Design the chamber round the impeller of a small submerged pump for a parts washer. It takes fluid from below and sends it out sideways.

Datum: the pump's axis, z = 0 on the steel floor that it stands on.

- The motor sits on top at z = 42. A spigot 39.6 mm across reaches 6 mm down into the chamber and carries a 36 x 2 O-ring.
- The impeller is 36 mm across, between z = 24 and 35. It may turn either way.
- Two M4 screws run from the motor's ears at z = 42 down into the floor, at (-19, 19) and (19, -19).
- The outlet points along -y at z = 29, into a hose of 12 mm bore. The hose begins at y = -26, and the next fitting inside it at y = -54.

Pressure is 0.16 bar at most, flow at least 3 L/min. The fluid is filtered water-based cleaner with some oil. The jet downstream is 6 mm. 20,000 a year.

Cup, hose tail, strainer and feet can all be one moulding, and at 0.16 bar plastic is ample. PP-GF30 stands the cleaner and stays stiff under the screws.

The bore is 40 mm at the mouth, with a lead-in for the O-ring. It narrows by 1 degree of draft to 39.3 mm at the floor, so the impeller keeps over 1.6 mm all round. The floor's top is at z = 23, 1 mm below the vanes. The cup's walls are 2 to 2.4 mm below the lead-in.

Two posts carry the screw load straight from motor to floor and hold the cup 21 mm up, so fluid can reach the intake. That is seven 4.5 mm holes, 111 mm² in all, four times the jet's area. Whatever passes them also passes the jet.

The mould parts at the outlet's axis, and the outside and the screw holes are drafted both ways from there. A slide forms the outlet's bore, about 7 mm at its narrowest. The tail ends at y = -46 with one barb, which gives the hose 20 mm of grip.

The model, in CadQuery:

```python
"""Pump chamber. An open cup on two posts, closed by the motor. Outside and screw holes are drafted both ways from the outlet's axis."""

from math import hypot
import cadquery as cq

M4_HOLE = 4.5
CHAMBER_BORE, CHAMBER_H, CHAMBER_FLOOR, PLASTIC, DRAFT = 40, 42, 21, 2, 1
POSTS, POST_D, OUTLET_Z, OUTLET_L, INTAKE_HOLE = [(-19, 19), (19, -19)], 9.5, 29, 46, 4.5
SPIGOT_D = 12
BORE = 7


def spigot(length):
    """A solid hose tail along z with one barb."""
    r = SPIGOT_D / 2
    return (
        cq.Workplane("XZ")
        .polyline([(0, 0), (r, 0), (r, length - 5), (r + 0.4, length - 4.5), (r - 0.4, length), (0, length)])
        .close()
        .revolve(360, (0, 0, 0), (0, 1, 0))
    )


parting, floor = cq.Plane.named("XY", origin=(0, 0, OUTLET_Z)), CHAMBER_FLOOR + PLASTIC
chamber = spigot(OUTLET_L).rotate((0, 0, 0), (1, 0, 0), 90).translate((0, 0, OUTLET_Z))
for reach, post in ((CHAMBER_H - OUTLET_Z, CHAMBER_H - OUTLET_Z), (CHAMBER_FLOOR - OUTLET_Z, -OUTLET_Z)):
    cup = cq.Workplane(parting).circle(CHAMBER_BORE / 2 + PLASTIC + 0.2).extrude(reach, taper=DRAFT)
    web = (
        cq.Workplane(parting)
        .transformed(rotate=(0, 0, -45))
        .rect(2 * hypot(*POSTS[0]), 3)
        .extrude(reach, taper=DRAFT)
    )
    posts = cq.Workplane(parting).pushPoints(POSTS).circle(POST_D / 2).extrude(post, taper=DRAFT)
    chamber = chamber.union(cup).union(web).union(posts)

chamber = chamber.cut(
    cq.Workplane("XY", origin=(0, 0, CHAMBER_H))
    .circle(CHAMBER_BORE / 2)
    .extrude(floor - CHAMBER_H, taper=DRAFT)
)
# lead-in for the O-ring
chamber = chamber.cut(
    cq.Workplane(
        obj=cq.Solid.makeCone(
            CHAMBER_BORE / 2 - 0.1, CHAMBER_BORE / 2 + 0.5, 1.2, pnt=cq.Vector(0, 0, CHAMBER_H - 1.2)
        )
    )
)
chamber = chamber.cut(
    cq.Workplane("XZ", origin=(0, -OUTLET_L, OUTLET_Z))
    .circle(BORE / 2 + 0.2)
    .extrude(-OUTLET_L, taper=DRAFT / 2)
)
for reach in (CHAMBER_H - OUTLET_Z, -OUTLET_Z):
    chamber = chamber.cut(
        cq.Workplane(parting).pushPoints(POSTS).circle(M4_HOLE / 2).extrude(reach, taper=-DRAFT / 2)
    )
# intake strainer
chamber = chamber.cut(
    cq.Workplane("XY")
    .circle(INTAKE_HOLE / 2)
    .polarArray(6.5, 0, 360, 6)
    .circle(INTAKE_HOLE / 2)
    .extrude(CHAMBER_H)
)

result = chamber
```
